A single-bearing alternator is bolted to a diesel engine. This part joins their housings, centres the stator on the crankshaft and lets the cooling air out. Distances count from the engine's face.

- Engine: SAE 1 housing, 511.2 mm bore, twelve M10 threads on 530.2 mm.
- Alternator, at 200 mm: 602 mm bore, eight M12 threads on 650 mm.
- It is pushed over the finished rotor from the engine's end. The drive discs are 466.7 mm across, the blower 540 mm, with vanes from 108 to 170 mm.
- The screws to engine and flywheel are tightened from inside.
- 79 m³/min of air leaves radially, through guards held by M6 screws.
- The rotor's air gap is 2 mm all round.
- Peak torque between the housings is 2,000 N m.
- 400 a year.

With an air gap of 2 mm, the two centring spigots must be true to each other. They are turned in one setting, to 511.1 and 601.9 mm, each 0.1 mm under its bore.

A ring with flanges and windows suits a sand casting in iron, which is stiff and machines well. Four windows of 140 x 340 mm surround the blower. They let spanners in and air out: 1.32 m³/s through 0.19 m² is 7 m/s.

Between them stand four posts, 14 mm thick and at least 106 mm wide. Torque puts 2,000 / (4 x 0.305) = 1.6 kN on each, which bends it with about 4 N/mm². The posts also carry the M6 threads for the guards.

The front opening is 490 mm, so the discs pass, and the rear one 576 mm for the blower. The engine's screws bear on a raised ring inside, turned flat.

The model, in CadQuery:

```python
"""Adaptor. The engine's face is at x = 0 and x points toward the engine, so the alternator is at x = -200."""

from math import cos, radians, sin
import cadquery as cq

NEAR, FAR = SIDES = (-1, 1)
SAE_PILOT, SAE_CIRCLE = 511.2, 530.2  # SAE 1 housing
BARREL_FRONT = -200
RING_R = 340
RING_CIRCLE = 650
FLANGE_W = 16
RECESS_R = 301
SPIGOT_IN = 288
SPIGOT_L = 5
SPIGOT_PLAY = 0.05
ADAPTOR_R, ADAPTOR_IN, ADAPTOR_MOUTH, OUTLET_XS, OUTLET_HALF = 312, 298, 245, (-170, -30), 170
SCREEN_T = 1.5
SCREEN_SCREW_ANGLE = 40
LEAD_IN = 1
HOLE = {10: 11, 12: 13.5}


def polar(x, radius, angle):
    """A point at radius from the x axis, turned from +y toward +z."""
    return cq.Vector(x, radius * cos(radians(angle)), radius * sin(radians(angle)))


def bolt_holes(x, circle, count, d):
    """Holes through a flange that starts at x, astride the centre lines."""
    return (
        cq.Workplane("YZ", origin=(x, 0, 0))
        .polarArray(circle / 2, 180 / count, 360, count)
        .circle(d / 2)
        .extrude(FLANGE_W)
    )


def round_ring(body, r, *rings):
    """Fillets the circular edges at each (x, radius)."""
    return (
        body.edges("%CIRCLE")
        .filter(lambda e: any(abs(e.Center().x - x) < 0.01 and abs(e.radius() - ring) < 0.01 for x, ring in rings))
        .fillet(r)
    )


back, web, seat = BARREL_FRONT + FLANGE_W, 2 - FLANGE_W, -FLANGE_W
front, rear = 6, BARREL_FRONT - SPIGOT_L
pilot_r, spigot_r = SAE_PILOT / 2 - SPIGOT_PLAY, RECESS_R - SPIGOT_PLAY

outside = [
    (front, pilot_r - LEAD_IN), (front - LEAD_IN, pilot_r), (0, pilot_r),  # SAE 1 spigot
    (0, ADAPTOR_R), (back, ADAPTOR_R), (back, RING_R), (BARREL_FRONT, RING_R),
    (BARREL_FRONT, spigot_r), (rear + LEAD_IN, spigot_r), (rear, spigot_r - LEAD_IN),
]
# The seat of the housing bolts is a raised ring.
inside = [
    (rear, SPIGOT_IN), (back, SPIGOT_IN), (back + 10, ADAPTOR_IN), (web, ADAPTOR_IN), (web, ADAPTOR_IN - 12),
    (seat, ADAPTOR_IN - 12 + seat - web), (seat, ADAPTOR_MOUTH), (front, ADAPTOR_MOUTH),
]

adaptor = cq.Workplane("XY").polyline(outside + inside).close().revolve(360, (0, 0, 0), (1, 0, 0))
adaptor = round_ring(adaptor, 6, (back, SPIGOT_IN), (back + 10, ADAPTOR_IN))
adaptor = round_ring(adaptor, 5, (web, ADAPTOR_IN))

# air outlets
outlet = (
    cq.Workplane("XY")
    .box(OUTLET_XS[1] - OUTLET_XS[0], 2 * RING_R, 2 * OUTLET_HALF)
    .edges("|Y")
    .fillet(15)
    .translate((sum(OUTLET_XS) / 2, 0, 0))
)
adaptor = adaptor.cut(outlet).cut(outlet.rotate((0, 0, 0), (1, 0, 0), 90))

adaptor = adaptor.cut(bolt_holes(-FLANGE_W, SAE_CIRCLE, 12, HOLE[10]))
adaptor = adaptor.cut(bolt_holes(BARREL_FRONT, RING_CIRCLE, 8, HOLE[12]))

# screen screws
for quarter in range(4):
    for s in SIDES:
        angle = 90 * quarter + 90 + s * SCREEN_SCREW_ANGLE
        head = cq.Plane(
            origin=polar(BARREL_FRONT / 2, ADAPTOR_R + SCREEN_T, angle),
            xDir=(1, 0, 0),
            normal=polar(0, 1, angle),
        )
        adaptor = adaptor.cut(cq.Workplane(head).circle(6 / 2).extrude(-18))

result = adaptor
```
